Body that joins a motor, its gears and a removable valve pod. Stations in mm from its rear face; 3,000 a year.

- Motor: four M3 screws on a 31 square reach 4 in; a centring plate 35.08 across enters 1.3.
- Three planets (module 0.5, 20°, 24 teeth) orbit at radius 10.5, stations 1.7 to 9.2, and roll inside this part. Their carrier is 29 across up to 13.7; its 8 mm journal runs on through the bush to 36.
- Bush: 12 across, stations 15.8 to 25.8, with a flange behind.
- Bracket tabs touch at 0 and 31.7; M3 screws 25 each side of the axis.
- Sensor board 19.2 × 14, centred at 27.2, 17.5 above the axis; its gates reach down to 12.1 at 31.7, astride a code disc 30 across. Its 3.4 mm cable leaves over the rear edge, 22.3 above the axis.
- Snap cover: barbs at 19 to 24 pull up 18.4 above the axis.
- Pod: spigot 32.8 from 62; cone 30° to the axis, 35.3 across at 77, where its flange starts; 3 mm pin on top at 73.
- Hand nut: thread 39 × 1.5, stations 65 to 74.
- Stall torque 1.77 N m; nut clamps with 180 N.
- Leaked solvent must drain below.

One moulding in glass-filled PA6 keeps gears, bush and pod on a common axis. The planets' orbit and size give a ring of 66 teeth, formed in the wall without draft so that they bear evenly along their width.

A 3 mm bulkhead carries the bush, with R1.5 where it meets the tube. Behind the thread, the tube's wall is about 3 to 4 mm. Brass M3 inserts sit in corner bosses and ears, which are cored out between their ends to avoid thick plastic.

The front stops at 76.6, so the pod seats on the cone before its flange can touch. A groove 3.1 wide takes the pod's pin and sets its angle. The thread runs from 63.5 to 72.5, which gives the nut five turns.

The sensor bay opens upwards and a 5 × 2.6 drain slot downwards, at 55.5 behind the spigot; each lies along a slide. Two jaws form the outside thread.

CAD program (CadQuery, mm):

```python
"""Housing, built along z from its rear face, with y up."""

import cadquery as cq
from math import acos, cos, degrees, pi, radians, sin, tan

DRAFT = 0.6
SLOPE = tan(radians(DRAFT))
M3_CLEAR = 3.4
MOTOR_W = 42.3
MOTOR_CORNER = 4.5
MOTOR_PITCH = 31
RECESS_D, RECESS_H = 35.2, 1.5  # takes the plate's register
MOTOR_HOLES = [(x * MOTOR_PITCH / 2, y * MOTOR_PITCH / 2) for x in (-1, 1) for y in (-1, 1)]
MODULE, PRESSURE_ANGLE, BACKLASH, GEAR_W = 0.5, 20, 0.06, 7.8
SUN_TEETH = 18
PLANET_TEETH = 24
RING_TEETH = SUN_TEETH + 2 * PLANET_TEETH
BUSH_D = 12
BUSH_L = 12
BUSH_FLANGE_T = 2
FLANGE_T, BOSS_L, BOSS_D, EAR_Y, EAR_D, EAR_WEB = 2.5, 31.7, 8, 25, 8, 3.2
BLEND_X, BLEND_Y, BLEND_R = 17.8, 10.5, 5
EARS = [(EAR_Y, 0), (-EAR_Y, 0)]
EAR_LEAD = 0.6  # spreads the bracket's tabs as the housing goes in
INSERT_D, INSERT_L = 4, 5
RIM, NOSE_D, POD_BORE = 77, 37, 33.3  # under the hand nut
CONE_L, CONE_ANGLE, RIM_GAP = 2.2, 30, 0.4  # the pod seats on a cone, which centres it and, with the nut's lip and the pin, holds it against the motor's stall
NOSE_END = RIM - RIM_GAP
THREAD_D = 39
THREAD_FROM = 63.5
THREAD_TO = 72.5
GEAR_ROOM_D, BULKHEAD, BULKHEAD_T, BUSH_BOSS_D = 32, 15.8, 3, 17
BULKHEAD_R = BULKHEAD_T / 2  # where it meets the tube and the bush's boss
BUSH_END = BULKHEAD - BUSH_FLANGE_T + BUSH_L
BUSH_WAIST = (BULKHEAD + BUSH_END) / 2  # two drafted pins meet here and leave the grip; the carrier shuts the flange in
DRAIN_AT, DRAIN_L, DRAIN_W = 55.5, 5, 2.6
GROOVE_W, GROOVE_L = 3.1, 6  # takes the clocking pin
BAY_FROM, BAY_TO, BAY_W, BAY_FLOOR = 17.5, 38.1, 14.3, 17.5
PLUG_ROOM_L, PLUG_ROOM_W, PLUG_FLOOR, WINDOW_L, WINDOW_W = 12, 9, 18.8, 7.4, 11.8
LEDGE_Y, LEDGE_Z, LEDGE_T, LEDGE_LEAD = 10.8, 18.4, 1.6, 0.7  # the cover's barbs catch under these
CABLE_D = 3.4
CABLE_H = 22.3
DISC_AT = 31.7
SPIGOT_D = 32.8


def polar(r, angle):
    return r * cos(radians(angle)), r * sin(radians(angle))


def turned(*points):
    """A solid of revolution about z from its (radius, z) outline."""
    return cq.Workplane("XZ").polyline(points).close().revolve(360, (0, 0, 0), (0, 1, 0))


def radial(angle, r, z):
    """The workplane at radius r whose normal points away from the axis."""
    return cq.Workplane(cq.Plane(origin=(*polar(r, angle), z), xDir=(0, 0, 1), normal=(*polar(1, angle), 0)))


def tube_r(z):
    return THREAD_D / 2 + (THREAD_FROM - z) * SLOPE


def bore_r(z):
    return POD_BORE / 2 - (RIM - z) * SLOPE


def cone_r(z):
    return SPIGOT_D / 2 + (z - RIM + CONE_L) * tan(radians(CONE_ANGLE))


def gear_outline(teeth, addendum=1, dedendum=1.25, backlash=BACKLASH):
    """Involute teeth, the first on +x."""
    pitch_r, alpha = MODULE * teeth / 2, radians(PRESSURE_ANGLE)
    base_r, tip_r, root_r = pitch_r * cos(alpha), pitch_r + addendum * MODULE, pitch_r - dedendum * MODULE

    def flank(r, middle, side):
        roll = acos(min(base_r / r, 1))
        half = (pi * MODULE / 2 - backlash) / (2 * pitch_r) + tan(alpha) - alpha - tan(roll) + roll
        return polar(r, middle + side * degrees(half))

    outline = cq.Workplane().moveTo(*flank(root_r, 0, -1))
    for k in range(teeth):
        middle = 360 * k / teeth
        if k:
            outline = outline.lineTo(*flank(root_r, middle, -1))
        outline = (
            outline.threePointArc(flank(pitch_r, middle, -1), flank(tip_r, middle, -1))
            .lineTo(*flank(tip_r, middle, 1))
            .threePointArc(flank(pitch_r, middle, 1), flank(root_r, middle, 1))
        )
    return outline.close()


def flange_outline():
    """The motor's outline with an ear on each side."""
    side, corner, ear = MOTOR_W / 2, MOTOR_W / 2 - MOTOR_CORNER, EAR_D / 2
    return (
        cq.Workplane()
        .moveTo(side, ear)
        .lineTo(side, corner)
        .lineTo(corner, side)
        .lineTo(-corner, side)
        .lineTo(-side, corner)
        .lineTo(-side, ear)
        .lineTo(-EAR_Y, ear)
        .threePointArc((-EAR_Y - ear, 0), (-EAR_Y, -ear))
        .lineTo(-side, -ear)
        .lineTo(-side, -corner)
        .lineTo(-corner, -side)
        .lineTo(corner, -side)
        .lineTo(side, -corner)
        .lineTo(side, -ear)
        .lineTo(EAR_Y, -ear)
        .threePointArc((EAR_Y + ear, 0), (EAR_Y, ear))
        .close()
    )


def sensor_bay():
    """The room in the housing's top for the sensor board, its plug and its light gates."""
    bay = cq.Workplane()
    for floor, middle, length, width in ((BAY_FLOOR, (BAY_FROM + BAY_TO) / 2, BAY_TO - BAY_FROM, BAY_W),
                                         (PLUG_FLOOR, BAY_FROM, 2 * PLUG_ROOM_L, PLUG_ROOM_W),
                                         (BAY_FLOOR - 3, DISC_AT, WINDOW_L, WINDOW_W)):
        outline = cq.Sketch().rect(length, width).vertices().fillet(0.8).reset()
        bay = bay.union(radial(90, floor, middle).placeSketch(outline).extrude(MOTOR_W - floor, taper=-2 * DRAFT))
    return bay


def drain_slot():
    return (
        radial(270, bore_r(DRAIN_AT) - 0.1, DRAIN_AT)
        .slot2D(DRAIN_L, DRAIN_W)
        .extrude(MOTOR_W / 2, taper=-DRAFT)
    )


housing = turned((0, 0), (tube_r(0), 0), (THREAD_D / 2, THREAD_FROM), (THREAD_D / 2, THREAD_TO),
                 (NOSE_D / 2 + 0.05, THREAD_TO + 0.6), (NOSE_D / 2, NOSE_END), (0, NOSE_END))
housing = housing.union(flange_outline().extrude(FLANGE_T, taper=DRAFT))

for angle in (45, 135):  # corner bosses
    housing = housing.union(
        cq.Workplane().slot2D(MOTOR_PITCH * 2 ** 0.5 + BOSS_D, BOSS_D, angle).extrude(BOSS_L, taper=DRAFT)
    )

# their flanks blend into the tube, hollow to keep the wall thin
blend = (
    cq.Sketch()
    .rect(MOTOR_PITCH + BOSS_D - 0.4, MOTOR_PITCH)
    .rarray(2 * (BLEND_X + BLEND_R), 2 * BLEND_Y, 2, 2)
    .circle(BLEND_R, mode="s")
    .reset()
)
housing = housing.union(cq.Workplane().placeSketch(blend).extrude(BOSS_L, taper=DRAFT))

# ears, tied to the tube by webs
housing = housing.union(cq.Workplane().rect(2 * EAR_Y, EAR_WEB).extrude(BOSS_L, taper=DRAFT))
ear_r, ledge_top = EAR_D / 2 - (BOSS_L - EAR_LEAD) * SLOPE, LEDGE_Z + LEDGE_T
ear = turned((0, 0), (EAR_D / 2, 0), (ear_r, BOSS_L - EAR_LEAD), (ear_r - EAR_LEAD, BOSS_L), (0, BOSS_L))
for x, y in EARS:
    housing = housing.union(ear.translate((x, y, 0)))

ledges = (
    cq.Workplane()
    .polyline([(LEDGE_Y, LEDGE_Z), (MOTOR_PITCH / 2, LEDGE_Z), (MOTOR_PITCH / 2, ledge_top), (LEDGE_Y + LEDGE_LEAD, ledge_top)])
    .close()
    .extrude(BOSS_L, taper=DRAFT)
    .mirror("YZ", union=True)
)
housing = housing.union(ledges)

# gear room, bush seat and pod bore
front, mouth = BULKHEAD + BULKHEAD_T, RIM - CONE_L + 0.4
rooms = (
    cq.Sketch()
    .polygon([(0, 0), (RECESS_D / 2 + 0.05, 0), (RECESS_D / 2, RECESS_H), (GEAR_ROOM_D / 2, RECESS_H),
              (GEAR_ROOM_D / 2 - 0.2, BULKHEAD), (BUSH_D / 2, BULKHEAD), (BUSH_D / 2 - 0.05, BUSH_WAIST), (BUSH_D / 2, BUSH_END),
              (BUSH_BOSS_D / 2, BUSH_END), (BUSH_BOSS_D / 2 + 0.15, front), (bore_r(front), front), (cone_r(mouth), mouth),
              (cone_r(RIM), RIM), (0, RIM), (0, 0)])
    .vertices(cq.selectors.BoxSelector((BUSH_BOSS_D / 2, BULKHEAD - 0.1, -1), (POD_BORE / 2, front + 0.1, 1)))
    .fillet(BULKHEAD_R)
    .reset()
)
housing = housing.cut(cq.Workplane("XZ").placeSketch(rooms).revolve(360, (0, 0, 0), (0, 1, 0)))

# ring gear, with straight flanks
ring = (
    gear_outline(RING_TEETH, addendum=1.35, dedendum=0.9, backlash=-BACKLASH)
    .extrude(GEAR_W)
    .rotate((0, 0, 0), (0, 0, 1), 180 / RING_TEETH)
    .translate((0, 0, RECESS_H))
)
housing = housing.cut(ring)

# an insert's seat at each end, cored out between them
seat = [(INSERT_D / 2, 0), (INSERT_D / 2, INSERT_L), (INSERT_D / 2 - 0.15, INSERT_L)]
core = turned((0, 0), *seat, (M3_CLEAR / 2, BOSS_L / 2), *[(r, BOSS_L - z) for r, z in seat[::-1]], (0, BOSS_L))
for x, y in MOTOR_HOLES + EARS:
    housing = housing.cut(core.translate((x, y, 0)))

housing = housing.cut(radial(90, 0, RIM).slot2D(2 * GROOVE_L, GROOVE_W).extrude(THREAD_D / 2))

# saddle for the sensor cable
housing = housing.cut(cq.Workplane().center(0, CABLE_H + 0.2).circle(CABLE_D / 2 + 0.2).extrude(FLANGE_T))

housing = housing.cut(sensor_bay()).cut(drain_slot())

result = housing
```
